An elbow joint needs a soft end stop at both ends of its travel. You design the pad; it takes two per robot, 120 a year.

The pads are glued into an arc slot in the moving part. The slot has a mean radius of 87.5 mm, is 16 mm wide and 20 mm deep, and ends in a half circle whose centre lies at 10° from the zero line. The other end is its mirror image. A fixed steel tooth with flat, parallel sides runs in the slot. It is 20 mm thick along the slot, 13.5 mm wide and reaches 19 mm deep. The ring that carries it lies 11 mm above the slot's open top. First contact should come when the tooth's middle is at 30.5°.

The arm may arrive at 25°/s with its drive off, which brings about 14 J. Some reducer grease can get into the slot.

Grease rules out rubbers that swell in it, so the pad is NBR. A hard grade is cut by water jet from 20 mm sheet, the slot's full depth; a laser would char rubber this thick. Both faces are alike, so the same piece turned over fits the other end.

Its head is a 16 mm circle that fills the slot's end and locates it. The shank follows the arc but is only 13 mm wide: rubber keeps its volume, and the 1.5 mm on each side gives it somewhere to bulge. That room is full after about 3 mm of squeeze; from there on the rubber has to rise out of the slot's open top. Radii of 3 mm join shank and head.

The free end is cut flat, 10 mm short of the 30.5° line and parallel to it, so the tooth's side meets it squarely.

The pad is about 29 mm long. At about 12 mm of squeeze its rubber would fill the slot and the 11 mm above it, so I count on no more. If 14 J take all 12 mm, the mean force is 1.2 kN, or 4.5 MPa over 13 x 20 mm. That is a lot for rubber, so the squeeze has to be tested, in the slot and under the ring.

The model, in CadQuery:

```python
"""Stop pad. Its head fills the track's end; its shank has room to bulge, and ends square to the stop's tooth."""

import math
import cadquery as cq


def polar(radius, angle):
    return radius * math.cos(math.radians(angle)), radius * math.sin(math.radians(angle))


RV_CIRCLE = 175
ELBOW_STOP_TOOTH_W, ELBOW_STOP_MEETS = 20, 149.5  # its tooth runs in the hub's track
TRACK_W, TRACK_DEPTH, TRACK_FROM, STOP_PAD_W = 16, 20, 10, 13  # an arc slot with a rubber pad in each end

tooth_angle = 180 - ELBOW_STOP_MEETS
middle = (TRACK_FROM + tooth_angle) / 2
inner = (RV_CIRCLE - STOP_PAD_W) / 2
outer = (RV_CIRCLE + STOP_PAD_W) / 2

shank = (
    cq.Workplane("XY")
    .moveTo(*polar(inner, TRACK_FROM))
    .threePointArc(polar(inner, middle), polar(inner, tooth_angle))
    .lineTo(*polar(outer, tooth_angle))
    .threePointArc(polar(outer, middle), polar(outer, TRACK_FROM))
    .close()
    .extrude(TRACK_DEPTH)
)
head = (
    cq.Workplane("XY")
    .moveTo(*polar(RV_CIRCLE / 2, TRACK_FROM))
    .circle(TRACK_W / 2)
    .extrude(TRACK_DEPTH)
)
tooth = (
    cq.Workplane("XY")
    .rect(2 * RV_CIRCLE, ELBOW_STOP_TOOTH_W)
    .extrude(TRACK_DEPTH)
    .rotate((0, 0, 0), (0, 0, 1), tooth_angle)
)

# the two corners where the shank leaves the head
neck = cq.Vector(*polar(RV_CIRCLE / 2, TRACK_FROM + 3), TRACK_DEPTH / 2)
result = (
    shank.union(head)
    .edges("|Z")
    .sort(lambda e: (e.Center() - neck).Length)[:2]
    .fillet(3)
    .cut(tooth)
)
```
